Behind its roller a floor robot drags a wet wiping surface, which the owner peels off and washes; 100,000 are needed a year with new robots. It goes under a flat plate 2 mm above the floor, which, measured from the midpoint between the wheels, reaches 135 mm to each side and back to a radius of 167 mm, and wets it through six small holes 131.5 mm behind, 16, 48 and 80 mm to each side. In front, a roller guard ends 69 mm behind the wheels' axis within 34 mm of the centre line, the plate begins 54 mm behind from 99 mm outward, and the wiping surface may stand out 2 mm past the plate's sides.

Water has to spread sideways from six holes, and the surface has to survive washing, so the pad is an absorbent fabric held by hook-and-loop tape.

It is 2.6 mm thick in a 2 mm gap. The floor squeezes it by 0.6 mm, which keeps it wiping over small hollows.

The pad is 272 mm wide at its widest, 92 to 95 mm behind the axis, and there stands 1 mm past the plate on each side. Toward the front its sides draw in to 130 mm from the centre line, 5 mm inside the plate's edge. At the rear it stays 1 mm inside the plate's arc. Its front edge lies 70.5 mm behind the axis, 1.5 mm clear of the roller guard, and steps forward to 54 mm at both ends, where there is room for more wiping surface.

The outline is flat, with 3 and 6 mm corners in front, so a steel-rule die cuts it from strip in one stroke.

CAD program (CadQuery, mm):

```python
"""Mop pad. Drawn at its free thickness: the floor squeezes it against the plate."""

import cadquery as cq

RADIUS = 167.5
PAD_T = 2
PAD_SQUEEZE = 0.6
MOP_HALF = 135

t = PAD_T + PAD_SQUEEZE

half = [(-70.5, 97), (-54, 99), (-54, 130), (-92, MOP_HALF + 1), (-180, MOP_HALF + 1)]
outline = half + [(x, -y) for x, y in reversed(half)]

disc = cq.Workplane("XY").circle((2 * RADIUS - 3) / 2).extrude(t)

result = (
    cq.Workplane("XY")
    .polyline(outline)
    .close()
    .extrude(t)
    .edges("|Z")
    .filter(lambda e: abs(e.Center().x + 70.5) < 0.1)
    .fillet(3)
    .edges("|Z")
    .filter(lambda e: abs(e.Center().x + 54) < 0.1)
    .fillet(6)
    .intersect(disc)
)
```
